- Lid of a pool robot's sealed motor box, and base for the pump above it. 3 m of water (30 kPa).
- Datum: pump axis and joint face, z up.
- Box: cavity 275 x 74 mm, gasket just outside it. Screw holes at x ±25, ±75, ±125, y ±48.5, and x ±149, y ±20.
- Pump motor below: ears at (±27, ±27), z = -12. It clamps a 64 mm metal flange to the joint face, with a 47.8 mm spigot upward and a 53 x 3 mm O-ring.
- Pump duct above: feet at (±40, ±22), z = 23, bore 67 mm. Water enters under it. Keep out a 12 mm finger.
- Cable anchor: feet at x = 55 and 77, y ±37, z = 17; 250 N upward.
- Cable socket: M20, at x = 112.
- Foam float: 110 x 104 mm, centred at x = -104, underside at z = 9.2. Two 7 mm holes, 60 mm apart.
- 20,000 a year.

Water presses on the cavity with 0.275 x 0.074 x 30,000 = 610 N, and a cover that bows opens its own gasket. So the 3.2 mm plate, in glass-filled polypropylene, has ribs in both directions. Five run across it. Others, 5.8 mm high, stand right over the gasket and keep it pressed between the screws, with open corners for draining.

Three of the cross ribs also carry the float at its height, and two pegs grip its holes.

A shallow rim under the plate drops into the box and centres the cover. Bosses below take the pump motor's screws. The O-ring groove is 2.2 mm deep, which squeezes the 3 mm ring by 27%. The plate is 2 mm thicker there, which leaves 3 mm over the groove.

Tall bosses bring duct and anchor to their heights. Between plate and duct, 22 upright vanes ring the pump's inlet. Their gaps close to 8 mm, which stops the finger and lets the water in.

All features draw up or down, so the tool needs no slides.

The model, in CadQuery:

```python
"""Box cover. The pump axis is the Z axis; the joint face lies at z = 140 (box_top), not at 0."""

import math
import cadquery as cq

draft = 0.5
screw_pilot = 3.3
screw_boss = 8.4
small_pilot = 2.8
small_clear = 3.9
small_boss = 7.4
gland_x = 66
gland_thread = 20
box_x = 137.5
box_y = 37
box_top = 140
box_wall = 3.2
flange_w = 16
box_screws = [(x, y) for x in (-125, -75, -25, 25, 75, 125) for y in (-48.5, 48.5)] + [(x, y) for x in (-149, 149) for y in (-20, 20)]
pump_z = 128
pump_ears = 27
pump_spigot_d = 47.8
o_ring_d = 53
o_groove_w = 3.9
o_groove_depth = 2.2
o_pad_h = 2
duct_z, duct_bore, guard_vanes, duct_feet = 163, 67, 22, [(x, y) for x in (-40, 40) for y in (-22, 22)]
socket_x = 112
cover_ribs, cover_rib_h = (-115, -88, -61, 66, 90), 6
edge_rib_out, side_rib_l, end_rib_l = 3, 250, 56  # ribs over the gasket stiffen the cover; water drains at the corners
edge_rib_t, edge_rib_h = 2.2, 5.8  # low enough for the screwdriver's jaws
anchor_z = 157
anchor_feet = (11, 37)
float_x = -104
float_pegs, float_peg_d, float_peg_h = (-30, 30), 8, 26
lid_z = box_top + box_wall
float_z = lid_z + cover_rib_h


def four(x, y):
    return [(a * x, b * y) for a in (1, -1) for b in (1, -1)]


def two(x, y):
    return [(x, y), (-x, y)]


def slope(angle):
    return math.tan(math.radians(angle))


def peg(d, root, tip, taper=draft):
    """A round boss or core pin along Z, d across at its tip and wider at its root."""
    height = abs(tip - root)
    return cq.Solid.makeCone(d / 2 + height * slope(taper), d / 2, height, cq.Vector(0, 0, root), cq.Vector(0, 0, tip - root))


def pilot(d, mouth, floor):
    """A cored hole for a thread-forming screw, a tenth over d at its mouth."""
    return peg(d + 0.1 - 2 * abs(floor - mouth) * slope(draft), mouth, floor)


def block(length, width, root, tip, radius=0, taper=draft):
    """A rib or pocket along Z, of that size at its tip and wider at its root."""
    grow = abs(tip - root) * slope(taper)
    plan = cq.Sketch().rect(length + 2 * grow, width + 2 * grow)
    if radius:
        plan = plan.vertices().fillet(radius + grow)
    base = cq.Plane(origin=(0, 0, root), xDir=(1, 0, 0), normal=(0, 0, tip - root))
    return cq.Workplane(base).placeSketch(plan).extrude(abs(tip - root), taper=taper).val()


def at(spots, shape):
    """A copy of the shape at each spot."""
    return cq.Workplane("XY").pushPoints(spots).eachpoint(lambda loc: shape.moved(loc))


def box_block(grow, root, tip, taper=0):
    """The rounded plan of the motor box, grown all round; that is its size at the root."""
    less = abs(tip - root) * slope(taper)
    return block(2 * (box_x + grow - less), 2 * (box_y + grow - less), root, tip, 6 + grow - less, taper)


anchor_screws = [(gland_x + x, y) for x, y in four(*anchor_feet)]

cover = cq.Workplane(obj=box_block(flange_w, box_top, lid_z, 1))

spigot = cq.Workplane(obj=box_block(-0.3, box_top + 1, box_top - 3, 2)).cut(
    cq.Workplane(obj=box_block(-2.5, box_top + 1, box_top - 4))
)
cover = cover.union(spigot)

cover = cover.union(at(four(pump_ears, pump_ears), peg(small_boss + 0.4, box_top + 1, pump_z)))
cover = cover.cut(at(four(pump_ears, pump_ears), pilot(small_pilot, pump_z - 1, box_top + 0.5)))

o_ring_groove = (
    cq.Workplane("XY", origin=(0, 0, box_top - 1))
    .circle(o_ring_d / 2 + o_groove_w)
    .circle(o_ring_d / 2)
    .extrude(o_groove_depth + 1)
)
cover = (
    cover.union(cq.Workplane(obj=peg(o_ring_d + 2 * o_groove_w + 1, lid_z - 1, lid_z + o_pad_h, 30)))
    .cut(cq.Workplane(obj=peg(pump_spigot_d + 0.2, lid_z + o_pad_h + 1, box_top - 0.01)))
    .cut(o_ring_groove)
)

cover = cover.union(at(anchor_screws, peg(screw_boss, lid_z - 1, anchor_z)))
cover = cover.cut(at(anchor_screws, pilot(screw_pilot, anchor_z + 1, lid_z)))
cover = cover.union(at(duct_feet, peg(small_boss, lid_z - 1, duct_z)))
cover = cover.cut(at(duct_feet, pilot(small_pilot, duct_z + 1, lid_z)))

vane = block(5, 1.8, lid_z - 1, duct_z - 0.5)
vanes = (
    cq.Workplane("XY")
    .polarArray(duct_bore / 2 + 3.5, 0, 360, guard_vanes)
    .eachpoint(lambda loc: vane.moved(loc))
)
cover = cover.union(vanes)  # they keep fingers from the impeller

cover = cover.union(at([(x, 0) for x in cover_ribs], block(2, 2 * box_y, lid_z - 1, float_z, 0, 1)))
cover = cover.union(
    at([(0, way * (box_y + edge_rib_out)) for way in (1, -1)], block(side_rib_l, edge_rib_t, lid_z - 1, lid_z + edge_rib_h, 0, 1))
)
cover = cover.union(at(two(box_x + edge_rib_out, 0), block(edge_rib_t, end_rib_l, lid_z - 1, lid_z + edge_rib_h, 0, 1)))

float_peg = peg(float_peg_d, lid_z - 1, float_z + float_peg_h).cut(
    peg(float_peg_d - 4.4, float_z + float_peg_h + 1, lid_z + 1)
)
cover = cover.union(at([(float_x + x, 0) for x in float_pegs], float_peg))

below = cq.Workplane("XY", origin=(0, 0, box_top - 1))
cover = cover.cut(below.center(socket_x, 0).circle((gland_thread + 0.3) / 2).extrude(box_wall + 2))
cover = cover.cut(below.pushPoints(box_screws).circle(small_clear / 2).extrude(box_wall + 2))

result = cover
```
